- Lid over the front deck of a stump grinder's welded frame and over the seams along its edges.
- Datum: swing axis at the deck's top face; x rearward, y right, z up.
- Frame: side faces at y = -176 and 176, each true to 2 mm; deck front edge at x -188; from x 360 the side walls rise above the deck.
- A round bearing flange, 230 mm across, stands on the deck at the datum and is fitted after the lid.
- Six hose unions, 22 mm across flats, at x 197, 237 and 277, y -120 and 120.
- Threaded M8 holes: in the deck at x -165, y -116 and 116; in each side at (x, z) = (-177, -21), (0, -21) and (177, -16). Welding can leave the sides' holes 2 mm out of place against the deck's.
- No load beyond falling chips and a hand's weight.
- Make 300 a year.

The frame's width can vary by 2 mm a side, so a close-fitting lid would sometimes not go on. I make the inside 356 mm wide, 2 mm off each wall, and fill the gap with shims at the side screws.

With almost no load, 3 mm S235 sheet is enough. It is laser-cut and folded down along both sides, which stiffens it and covers the seams. It runs 555 mm, from x -203 to 352, 8 mm short of where the side walls rise. The skirts taper from 50 mm deep at the front to 20 at the rear, and still hold all three side screws.

A 240 mm hole leaves 5 mm round the bearing's flange. The unions measure 25.4 mm over their corners, so their holes are 28 mm. The two screw holes in the top are 9 mm for M8. At the sides that would give only 0.5 mm each way, where the threads can lie 2 mm off, and some lids wouldn't screw down. So the six side holes are 12 mm, which gives 2 mm each way, with a 24 mm washer under each head. The rearmost still have 4 mm of skirt below them. Each skirt also has one 50 x 10 mm slot.

The part in FreeCAD (millimetres):

```python
"""Deck cover. z = 0 is the floor, 322 below the brief's datum; x and y are the brief's."""

import FreeCAD as App
import Part
from FreeCAD import Vector

FRAME_HALF = 176
DECK_TOP = 322
COVER_T = 3
SHIM_T = 2
BEND_R = 3
COVER_SIDE_SCREWS = [(-177, 301), (0, 301), (177, 306)]
COVER_TOP_SCREWS = [(-165, y) for y in (-116, 116)]
DECK_UNIONS = [(x, y) for y in (-120, 120) for x in (197, 237, 277)]
DOWN = Vector(0, 0, -1)
ACROSS = Vector(0, 1, 0)


def round_bends(solid, z, r):
    """Round the two long edges along x at height z."""
    edges = [e for e in solid.Edges
             if abs(e.CenterOfMass.z - z) < 0.01 and e.BoundBox.XLength > 500]
    return solid.makeFillet(r, edges)


half, length = FRAME_HALF + SHIM_T + COVER_T, 555
rear, front = -203, -203 + length
top = DECK_TOP + COVER_T

# Outside of the cover: sides 50 deep at one end and 20 at the other
side = Part.makePolygon([
    Vector(rear, -half, top),
    Vector(front, -half, top),
    Vector(front, -half, top - 20),
    Vector(rear, -half, top - 50),
    Vector(rear, -half, top),
])
cover = Part.Face(side).extrude(ACROSS * (2 * half))
cover = round_bends(cover, top, BEND_R + COVER_T)
lower_corners = [e for e in cover.Edges
                 if e.CenterOfMass.z < top - 15 and abs(e.BoundBox.YLength - 2 * half) < 0.01
                 and e.BoundBox.XLength < 1]
cover = cover.makeFillet(4, lower_corners)

# Inside of the folded sheet, open below and at both ends
inner_half = half - COVER_T
inside = Part.makeBox(length + 2, 2 * inner_half, 100,
                      Vector(rear - 1, -inner_half, DECK_TOP - 100))
cover = cover.cut(round_bends(inside, DECK_TOP, BEND_R))

# Openings in the top
holes = [(0, 0, 120)]
holes += [(x, y, 14) for x, y in DECK_UNIONS]
holes += [(x, y, 4.5) for x, y in COVER_TOP_SCREWS]
for x, y, r in holes:
    cover = cover.cut(Part.makeCylinder(r, COVER_T + 2, Vector(x, y, top + 1), DOWN))

# Openings through both sides
y0, depth = -half - 1, 2 * half + 2
for x, z in COVER_SIDE_SCREWS:
    # the threads in the frame's sides can lie 2 off; wide washers cover these
    cover = cover.cut(Part.makeCylinder(6, depth, Vector(x, y0, z), ACROSS))

x, z = -85, 302
r = 10 / 2
reach = 50 / 2 - r
slot = Part.Wire([
    Part.LineSegment(Vector(x - reach, y0, z - r), Vector(x + reach, y0, z - r)).toShape(),
    Part.Arc(Vector(x + reach, y0, z - r), Vector(x + reach + r, y0, z),
             Vector(x + reach, y0, z + r)).toShape(),
    Part.LineSegment(Vector(x + reach, y0, z + r), Vector(x - reach, y0, z + r)).toShape(),
    Part.Arc(Vector(x - reach, y0, z + r), Vector(x - reach - r, y0, z),
             Vector(x - reach, y0, z - r)).toShape(),
])
cover = cover.cut(Part.Face(slot).extrude(ACROSS * depth))

result = cover
Part.show(result)
```
